- Covers the resolver and its plug at the rear of a motor, and comes off for service.
- Datum: the flat face it sits on, 154 mm across.
- A collar of 119.94 mm stands 8 high on that face, with a 2 mm O-ring between 3 and 5.7.
- Four M4 threads on a 140 circle, at 45° and every 90°; screws M4 x 12.
- Under it: a turning shaft end up to 20.5 mm above the face, and a connector 9 high inside the collar.
- IP54, painted, knocks from tools.
- At most 25 mm may stand above the face.
- 3,000 a year.

This is a plain cup with one accurate diameter. I die cast it in A380 with 3 mm walls and machine only the bore.

The bore is cast 0.5 mm small on the radius and then turned to 120, 9 deep, so the O-ring runs on a clean, straight wall and not on a drafted one. A lead-in of 0.7 x 2 lets the ring enter without being cut. The roof's inner face is 22 above the seat, 1.5 clear of the shaft end, and the whole cover is 25 high.

The flange is 132 across and 5 thick. Only the four screws need to reach further, so they get ears 12 wide and the rest stays small.

An O-ring grips after years of heat, and a smooth cup offers nothing to pull. Two notches under the flange, 12 wide and 2 high, take a screwdriver.

The model, in build123d:

```python
"""Rear cover."""

from functools import cache
from math import cos, radians, sin, tan
from build123d import *

DRAFT = 1.5
LEAD_IN = (0.7, 2)  # across and along, where the O-ring enters
CLEARANCE = {3: 3.4, 4: 4.5, 5: 5.5, 6: 6.6}
PAD_D = 154
COLLAR_D = 120
COLLAR_H = 8
COVER_H, COVER_WALL, COVER_FLANGE_D, COVER_FLATS, COVER_FLANGE_T, COVER_STOCK = 25, 3, 132, 130, 5, 0.5
COVER_CIRCLE, COVER_EAR_D, COVER_SCREW = 140, 12, (4, 12)
PRY_NOTCH, PRY_AT = (12, 2), 62.3  # width and height of two notches under the flange, and the radius to which they reach


def polar(r, angle):
    return r * cos(radians(angle)), r * sin(radians(angle))


def circle_of(d, count, start=0):
    return [polar(d / 2, start + 360 * k / count) for k in range(count)]


def lean(height, angle=DRAFT):
    return height * tan(radians(angle))


def half_section(points):
    """Points (radius, z) as a face to revolve about Z; a third number rounds that corner."""
    with BuildSketch() as sketch:
        Polygon(*[p[:2] for p in points], align=None)
        for r, z, *radius in points:
            if radius:
                fillet(sketch.vertices().sort_by_distance((r, z, 0))[0], radius[0])
    return Plane.XZ * sketch.sketch


COVER_PLACES = circle_of(COVER_CIRCLE, 4, 45)


@cache
def rear_cover_body():
    """The die casting's outside, parted at the face of its flange."""
    wall = COLLAR_D / 2 + COVER_WALL
    with BuildPart() as part:
        with BuildSketch() as flange:
            Circle(COVER_FLANGE_D / 2)
            with PolarLocations(COVER_CIRCLE / 2 - 5, 4, 45):
                SlotCenterToCenter(10, COVER_EAR_D)
            fillet([v for v in flange.vertices() if abs(Vector(v.X, v.Y).length - COVER_FLANGE_D / 2) < 0.01 and abs(v.Y) > 1], 2)
            Rectangle(PAD_D, COVER_FLATS, mode=Mode.INTERSECT)
        extrude(amount=COVER_FLANGE_T, taper=DRAFT)
        revolve(half_section([(0, 1), (wall + 1.5, 1), (wall + 1.5, COVER_FLANGE_T), (wall, COVER_FLANGE_T, 1), (wall - lean(COVER_H - COVER_FLANGE_T, 2), COVER_H, 5), (0, COVER_H)]), Axis.Z)
    return part.part


@cache
def rear_cover_casting():
    bore, roof = COLLAR_D / 2 - COVER_STOCK, COVER_H - COVER_WALL
    with BuildPart() as part:
        add(rear_cover_body())
        revolve(half_section([(0, 0), (bore, 0), (bore - lean(roof, 2), roof, 2), (0, roof)]), Axis.Z, mode=Mode.SUBTRACT)
        with BuildSketch():
            with Locations(*COVER_PLACES):
                Circle(CLEARANCE[COVER_SCREW[0]] / 2 + 0.3)
        extrude(amount=COVER_FLANGE_T, taper=2 * DRAFT, mode=Mode.SUBTRACT)
        with BuildSketch():
            with PolarLocations(PRY_AT, 2):
                RectangleRounded(10, PRY_NOTCH[0], 1.5, align=(Align.MIN, Align.CENTER))
        extrude(amount=PRY_NOTCH[1], taper=4 * DRAFT, mode=Mode.SUBTRACT)
    return part.part


def rear_cover_bore():
    return [(COLLAR_D / 2 + LEAD_IN[0], 0), (COLLAR_D / 2, LEAD_IN[1]), (COLLAR_D / 2, COLLAR_H + 1), (COLLAR_D / 2 - 2, COLLAR_H + 3)]


bore = rear_cover_bore()
with BuildPart() as part:
    add(rear_cover_casting())
    revolve(half_section([(0, 0), *bore, (0, bore[-1][1])]), Axis.Z, mode=Mode.SUBTRACT)

result = part.part
```
